Please design the cover for the service opening in the robot's belly. It must also carry the main circuit board, so that the board comes down with it.

Datum: the opening's centre, on the underside of the hull floor, x forward. The opening is 98 mm in x by 200 mm in y, with 10 mm corners. The floor has twelve M5 threads: at x ±56 with y ±25 and ±75, and at x ±28 with y ±107. A flat gasket 14 mm wide runs round the opening and is 1.2 mm thick when squeezed.

The board is 90 × 120 mm, with holes at x ±41, y ±56. It stands on 24 mm spacers, held by M3 × 30 screws. A push-in drain valve for a 7 mm hole, 5 mm deep, goes at y = 80; its 11 mm rim and its lips stand 4 mm out below.

The floor is 76 mm above the ground; keep 60 mm clear. Stair noses and kerbs scrape along here, in the wet. Eight a year.

The cover has to seal, carry a board and slide over obstacles, so it is one flat plate with nothing of its own standing out below. I use 10 mm 6061, its outline laser cut and its holes drilled, then countersunk, counterbored and tapped.

It measures 126 × 228 mm, which covers the full 14 mm of gasket all round. The corners follow at 24 mm radius. The M5 holes are countersunk from below. The cone is 2.9 mm deep, so 7.1 mm of straight hole remains under it, and no screw head can catch on a stair nose.

Four M3 threads go right through the plate for the board. After a 24 mm spacer and a 1.6 mm board, an M3 × 30 screw still has 4.4 mm in the thread. These four and the twelve M5 screws go in with medium thread locker, fresh each time, because water would otherwise creep up their threads.

The underside lies 11.2 mm below the floor, which leaves 64.8 mm to the ground, where 60 mm is needed. That makes the tray the low point of its bay, so the 7 mm drain hole is here.

The valve's rim and lips stand 4 mm out of that hole. On a plain 5 mm plate they would hang below it, where a stair nose would tear the valve off and leave the hole open to spray. So the hole has a recess round it from below, 14 mm wide and 5 mm deep, which keeps them 1 mm inside. The valve needs another 5 mm of hole above that, and this is what makes the plate 10 mm thick. The M5 screws are 16 mm long, with 4.8 mm in the floor's thread.

The part in OpenSCAD (millimetres):

```openscad
// Belly tray, where it sits in the robot: the origin is on the ground under the front axle, and the brief's datum is at x = -173, z = 76.

$fn = 96;
eps = 0.01;

CLEAR = 5.5;  // for M5
HULL_BOTTOM = 76;
BELLY_X = -173;
BELLY_WAY = [98, 200];
BELLY_RIM = 14;
BELLY_THICK = 10;
BELLY_DRAIN = [BELLY_X, 80];
DRAIN_D = 7;
DRAIN_RECESS = [14, 5];  // width and depth: the valve's rim and lips stand 4 out of its hole
FLAT_FITTED = 1.2;
MAIN_BOARD = [90, 120];
BOARD_INSET = 4;

BELLY_SCREWS = [
    for (s = [-1, 1], y = [-75, -25, 25, 75]) [BELLY_X + s * (BELLY_WAY[0] + BELLY_RIM) / 2, y],
    for (s = [-1, 1], u = [-28, 28]) [BELLY_X + u, s * (BELLY_WAY[1] + BELLY_RIM) / 2]
];
BELLY_TOP = HULL_BOTTOM - FLAT_FITTED;

// A hole up from z = 0, open at both ends.
module drill(d, depth) {
    translate([0, 0, -eps])
        cylinder(d = d, h = depth + 2 * eps);
}

// For ISO 10642.
module countersink(m, depth) {
    sink = (2.24 * m - CLEAR) / 2;
    drill(CLEAR, depth);
    translate([0, 0, -eps])
        cylinder(r1 = 1.12 * m + eps, r2 = CLEAR / 2, h = sink + eps);
}

module board_holes(size) {
    for (u = [-1, 1], v = [-1, 1])
        translate([u * (size[0] / 2 - BOARD_INSET), v * (size[1] / 2 - BOARD_INSET), 0])
            children();
}

module belly_outline(rim = 0) {
    translate([BELLY_X, 0])
        offset(r = 10 + rim)
            square([BELLY_WAY[0] - 20, BELLY_WAY[1] - 20], center = true);
}

// the lowest point of its bay; the main board comes down with it
module belly_tray() {
    translate([0, 0, BELLY_TOP - BELLY_THICK])
        difference() {
            linear_extrude(BELLY_THICK)
                belly_outline(BELLY_RIM);

            for (p = BELLY_SCREWS)
                translate(p)
                    countersink(5, BELLY_THICK);

            translate(BELLY_DRAIN) {
                drill(DRAIN_D, BELLY_THICK);
                // keeps the valve out of a stair nose's way
                translate([0, 0, -eps])
                    cylinder(d = DRAIN_RECESS[0], h = DRAIN_RECESS[1] + eps);
            }

            // tapped M3
            translate([BELLY_X, 0, 0])
                board_holes(MAIN_BOARD)
                    drill(3, BELLY_THICK);
        }
}

belly_tray();
```
